Two parallel beams, 330 mm apart, form the backbone of a carton gripper that clamps with 980 N. They run between end plates 756 mm apart, each fixed to a beam by two M8 screws 30 mm apart, one above the other, that reach 15 mm in. Measured from one end, a mounting plate on top takes M6 screws at 181, 266 and 351 mm. Underneath, a fixed jaw is held by M6 screws at 98, 126 and 154 mm, and a 20 mm wide guide rail by five M5 screws from 386 to 626 mm. Jaw positions should stay adjustable along the beam. Low mass counts, as the arm carries it all. Demand is 120 a year.

Eleven screws on two faces, some of them to stay adjustable, call for a slotted profile rather than drilled bar. A 30 × 60 mm section in 6063-T6, with six slots of size 8, is sawn to 756 mm.

It stands on edge, since the clamp acts well below the beams and bends them in the vertical plane. The 30 mm faces above and below have one slot each on the centreline. Slot nuts in them hold the mounting plate, the fixed jaw and the rail, which lies on the face with 5 mm to spare on each side.

Two channels of 6.8 mm run through the section 30 mm apart, in line with the end plates' screws. They are tapped M8 for 20 mm at both ends, which takes the 15 mm of screw without any cross drilling. The hollow core keeps the mass down.

CAD program (CadQuery, mm):

```python
"""Beam."""

import cadquery as cq

BEAM_W = 30
BEAM_H = 60
BEAM_L = 756
SLOT_LIP = 2.2


def beam_section():
    """Outline and void of a 30 x 60 profile with six slots of size 8."""
    half = [(-4.1, 0), (-4.1, SLOT_LIP), (-8.2, SLOT_LIP), (-8.2, 5), (-4.2, 9)]
    slot = half + [(-a, b) for a, b in half[::-1]]
    w, h, points = BEAM_W / 2, BEAM_H / 2, []
    for corner, (ux, uy), middles in (
        ((-w, -h), (1, 0), [w]),
        ((w, -h), (0, 1), [w, 3 * w]),
        ((w, h), (-1, 0), [w]),
        ((-w, h), (0, -1), [w, 3 * w]),
    ):
        points.append(corner)
        points += [
            (corner[0] + ux * (m + a) - uy * b, corner[1] + uy * (m + a) + ux * b)
            for m in middles
            for a, b in slot
        ]
    return points, [
        (-12.8, -4.5), (-9, -4.5), (-4.5, -9), (4.5, -9), (9, -4.5), (12.8, -4.5),
        (12.8, 4.5), (9, 4.5), (4.5, 9), (-4.5, 9), (-9, 4.5), (-12.8, 4.5),
    ]


BEAM_PORTS = [(0, -BEAM_W / 2), (0, BEAM_W / 2)]
BEAM_PORT_D, BEAM_THREAD = 6.8, 20

rim, void = beam_section()
result = (
    cq.Workplane("XY")
    .polyline(rim).close()
    .polyline(void).close()
    .extrude(BEAM_L)
    .faces(">Z").workplane(origin=(0, 0, BEAM_L))
    .pushPoints(BEAM_PORTS).hole(BEAM_PORT_D)
    .faces(">Z").workplane(origin=(0, 0, BEAM_L))
    .pushPoints(BEAM_PORTS).hole(8, BEAM_THREAD)
    .faces("<Z").workplane(origin=(0, 0, 0))
    .pushPoints(BEAM_PORTS).hole(8, BEAM_THREAD)
)
```
